In a small air cylinder, the steel piston must never touch the bore. This part keeps them apart and is the rod's second bearing. Datum: the rear face of the piston's front flange, against which the part lies.

Requirements:
- Run in an anodised aluminium bore of 5.99 mm, over a 10 mm stroke at up to 500 mm/s, greased once for life.
- Sit on a steel seat 4.78 mm across that ends at 0.8 mm, where a rubber seal's heel begins. It is fitted from the rear over a 4.7 mm flange.
- The front flange is 5.8 mm across.
- Carry 1.7 N sideways for each newton that strays across the rod's tip.
- Take up to 8 N along the axis, as air presses the seal against it.
- Keep its fits from -10 to 60 °C.
- 5,000 a year at low cost, with no tool to pay off.

Acetal slides well on anodised aluminium with little grease and doesn't score it. With no tool to pay off, the ring is turned and reamed from rod.

Heat settles the fits, since acetal grows by about 0.00011 per kelvin. The outside is 5.94 mm, with 0.05 mm of play. From 20 to 60 °C the ring grows by 0.026 mm and the bore by 0.006 mm, so about 0.03 mm remains. The ring's bore is 4.8 mm, 0.02 mm over its seat. At -10 °C it shrinks by 0.016 mm and is still free.

The length is 0.8 mm, level with the end of the seat, so that the ring doesn't push into the seal's room. The front face has 0.1 mm chamfers inside and out. The rear edges stay square, which gives the seal's heel the widest support.

The part in CadQuery (millimetres):

```python
"""Guide ring. Origin: the middle of the chamfered face, which lies on the piston's flange."""

import cadquery as cq

BORE = 6
RING_BORE = 4.8
RING_L = 0.8
RING_PLAY = 0.06
RING_CHAMFER = 0.1

inner, outer = RING_BORE / 2, (BORE - RING_PLAY) / 2

# The half section: (radius, place along the axis)
result = (
    cq.Workplane("XZ")
    .polyline([
        (inner + RING_CHAMFER, 0), (outer - RING_CHAMFER, 0), (outer, RING_CHAMFER), (outer, RING_L), (inner, RING_L), (inner, RING_CHAMFER),
    ])
    .close()
    .revolve(360, (0, 0, 0), (0, 1, 0))
)
```
